- Four of these hold a motor's front shield, stator core and rear shield together: 12,000 a year.
- Distances run forward from the seat under the head, in the rear shield. The bolt passes 11 mm of shield and 242 mm of core, in 11 mm holes.
- The front shield's M10 thread, in cast iron, starts at 253 mm. It is full to 274 mm and drilled to 278 mm.
- The head sits in a round sink of 17 mm diameter and is tightened from behind.
- The joints carry the motor's torque, up to 230 N m, by friction at about 0.11 m radius. They need 26 kN of clamping from each bolt.
- The clamping must last through heating, cooling and the vibration of heavy cuts.

This is a long M10 bolt that must keep 26 kN. Four of them give 0.12 × 104 kN × 0.11 m = 1.4 kN m of friction, six times the peak torque.

I cold-head it from 23MnB4, roll the thread and temper it to class 8.8. The thread's 58 mm² then carries 26,000 / 58 = 448 MPa, 70% of the 640 MPa yield.

The shank is 9 mm, the pitch diameter of M10, so the thread rolls straight from the same wire. Over its 240 mm it stretches 26,000 × 240 / (63.6 × 205,000) = 0.48 mm. A few hundredths of settling in the joints therefore cost little clamping.

At 270 mm under the head, 17 mm of thread engage and the tip stays 4 mm short of the full thread's end. The thread is 30 mm long.

The head is round, 16 mm, with an 8 mm hexagon socket. An outside hexagon of 16 mm measures 18.5 mm over its corners and wouldn't enter the 17 mm sink.

The part in CadQuery (millimetres):

```python
"""Tie bolt. M10 with a socket head, its shank at the thread's pitch diameter."""

import math
import cadquery as cq

TIE_L = 270
TIE_THREAD_L = 30

# ISO 4762 cap
d = 10
across, high, key = 16, 10, 8

screw = (
    cq.Workplane("XY")
    .circle(across / 2)
    .extrude(high)
    .faces(">Z")
    .edges()
    .fillet(high * 0.1)
)
socket = (
    cq.Workplane("XY", origin=(0, 0, high))
    .polygon(6, key / math.cos(math.radians(30)))
    .extrude(-0.45 * d)
)
shank = cq.Workplane("XY").circle(4.5).extrude(-TIE_L)
thread = (
    cq.Workplane("XY", origin=(0, 0, -TIE_L))
    .circle(d / 2)
    .extrude(TIE_THREAD_L)
)

bolt = screw.cut(socket).union(shank).union(thread)

result = bolt
```
